Design the short member of the frame round the open top of an oil tank. The cover is bolted to it.

Measure outward from the inner face of the end wall's sheet, and down from the frame's top. The sheet ends 37 mm down and needs a lap of 8 mm. The cover rests on two strips, from −4 to +2 mm and from 32 to 38 mm, with a rubber seal from 3.5 to 13.5 mm. The cover's flat reaches 40 mm.

Bolts M10 stand at 22 mm, and at 44.4, 133.2 and 222 mm to each side of the middle. The last are shared with the side members, whose wall sheets are 200 mm from the middle and which have the same bolt line and top. Each bolt pulls 7.5 kN. Oil-tight, outdoors; 3,000 a year.

One section has to give an upright face for the wall and a flat shelf for strips, seal and bolts. A steel angle, 45 × 45 × 5 mm, does both, and needs only sawing and drilling. Its upright leg stands behind the sheet and reaches 45 mm down, which gives the lap of 8 mm. Its shelf ends 40 mm out, level with the cover's flat.

Between the strips the bolt pull bends the shelf: 7,500 N × 20 × 10 / 30 = 50 N m. Across a hole, 76.8 mm of shelf remain in each pitch, so the stress is 156 MPa against a yield of 235 MPa.

The ends are mitred at 45°, 480 mm over the tips, so the shelf runs on round the corner under the seal. The corner bolts fall exactly on the mitre; their holes are drilled once the frame is welded. All holes are 12 mm, which leaves 1 mm all round an M10 bolt.

CAD program (FreeCAD, mm):

```python
"""End rim."""

import FreeCAD as App
import Part
from FreeCAD import Vector

TANK_Y = 200
RIM_LEG = 45
RIM_T = 5
BOLT_Y = 222
BOLTS_ACROSS = 6
BOLT_HOLE_D = 12
BOLTS_Y = [BOLT_Y * (2 * k / (BOLTS_ACROSS - 1) - 1) for k in range(BOLTS_ACROSS)]
END_RIM = (TANK_Y - RIM_T, BOLTS_Y)
RIM_HOLE_Y = BOLT_Y - TANK_Y + RIM_T


def profile(*corners):
    """A closed outline through corners (x, y, z)."""
    points = [Vector(*corner) for corner in corners]
    return Part.Face(Part.makePolygon(points + points[:1]))


def rim_angle(half_heel, holes):
    """Angle 45 x 45 x 5 along x, mitred, with its heel on the axis and its flange toward +y. The inner face of the wall's sheet is at y = 5, and the frame's top at z = 0. The corner holes are drilled in the welded frame."""
    end = half_heel + RIM_LEG
    angle = profile(
        (-end, 0, 0),
        (-end, 0, -RIM_LEG),
        (-end, RIM_T, -RIM_LEG),
        (-end, RIM_T, -RIM_T),
        (-end, RIM_LEG, -RIM_T),
        (-end, RIM_LEG, 0),
    ).extrude(Vector(2 * end, 0, 0))
    mitre = profile(
        (half_heel, 0, -RIM_LEG),
        (end, RIM_LEG, -RIM_LEG),
        (-end, RIM_LEG, -RIM_LEG),
        (-half_heel, 0, -RIM_LEG),
    ).extrude(Vector(0, 0, 2 * RIM_LEG))
    piece = angle.common(mitre)

    # The seam faces -y, where the mitres leave the end holes open
    hole = Part.makeCylinder(BOLT_HOLE_D / 2, 2 * RIM_LEG, Vector(0, 0, -RIM_LEG))
    hole.rotate(Vector(0, 0, 0), Vector(0, 0, 1), -90)
    piece = piece.cut([hole.translated(Vector(x, RIM_HOLE_Y, 0)) for x in holes])
    return piece.removeSplitter()


result = rim_angle(*END_RIM)
Part.show(result)
```
